Rain must stay out of, and grease inside, the back of a water cannon's tilt swivel, where an 82 mm shaft collar turns slowly within a 95 mm aluminium housing bore. Measured from the housing's back face, the collar runs inward from 0 to 14 mm, where a bearing begins; the face is 132 mm across and has six M5 threads on a 108 mm circle. The closing part carries no drive load, sees at most 0.3 bar of grease pressure, must be removable, and is needed 300 times a year.

A flanged ring with a spigot does the job: the flange takes the screws, and the spigot gives length for two O-rings, one against the housing and one on the turning collar. Both grooves leave 1.6 mm for a 2 mm cord, a squeeze of 20%.

The load is slight, so 6061-T6 aluminium is enough. Turning spigot and both grooves in one chucking keeps the two seals concentric.

The bore is 82.4 mm, leaving 0.2 mm round the collar so that metal does not rub. The spigot is 10 mm long and stops 4 mm short of the bearing. The flange is 122 mm across and 6 mm thick, with 5.5 mm holes that keep 4.25 mm to its edge.

The part in CadQuery (millimetres):

```python
"""Cover ring. z runs inward, toward the bearing; the housing's back face lies at z = -46."""

import cadquery as cq

CLEAR = {3: 3.4, 4: 4.5, 5: 5.5, 6: 6.6, 8: 9.0, 16: 18.0}
SQUEEZE = 0.8  # an O-ring's groove is this share of its cord deep
COLLAR_D = 82
MAIN_BEARING = dict(od=105, w=16, ball=8.7, balls=20, inner=85, outer=95)  # 61915; the water's thrust, 4.6 kN at 12 bar, is under a quarter of its static rating
COLLAR_Z = -46
COLLAR_BORE = COLLAR_D + 0.4
COLLAR_GROOVE = (COLLAR_D + 4 * SQUEEZE, COLLAR_BORE, -41, 2.5)
SHOULDER_BORE = MAIN_BEARING["outer"]
SCREWS = 6
FLANGE_T = 6
COVER_PCD = 108
TILT_SCREW = 5
COVER_FIRST = 30
COVER_RING_D, COVER_RING_END = 122, -36
COVER_RING_GROOVE = (SHOULDER_BORE - 4 * SQUEEZE, SHOULDER_BORE, COLLAR_Z + 2, 2.5)

flange_r = COVER_RING_D / 2
spigot_r = (SHOULDER_BORE - 0.04) / 2
bore_r = COLLAR_BORE / 2
outer_z = COLLAR_Z - FLANGE_T

# Half section of a turned piece, with the chamfers cut
ring = (
    cq.Workplane("XZ")
    .polyline([
        (bore_r + 0.8, outer_z),
        (flange_r - 1, outer_z),
        (flange_r, outer_z + 1),
        (flange_r, COLLAR_Z - 0.3),
        (flange_r - 0.3, COLLAR_Z),
        (spigot_r, COLLAR_Z),
        (spigot_r, COVER_RING_END - 0.8),
        (spigot_r - 0.8, COVER_RING_END),
        (bore_r + 0.3, COVER_RING_END),
        (bore_r, COVER_RING_END - 0.3),
        (bore_r, outer_z + 0.8),
    ])
    .close()
    .revolve(360, (0, 0), (0, 1))
)

for root, mouth, z, width in (COVER_RING_GROOVE, COLLAR_GROOVE):
    groove = (
        cq.Workplane("XY", origin=(0, 0, z))
        .circle(max(root, mouth) / 2)
        .circle(min(root, mouth) / 2)
        .extrude(width)
    )
    ring = ring.cut(groove)

screw_holes = (
    cq.Workplane("XY", origin=(0, 0, outer_z - 1))
    .polarArray(COVER_PCD / 2, COVER_FIRST, 360, SCREWS)
    .circle(CLEAR[TILT_SCREW] / 2)
    .extrude(FLANGE_T + 2)
)

result = ring.cut(screw_holes)
```
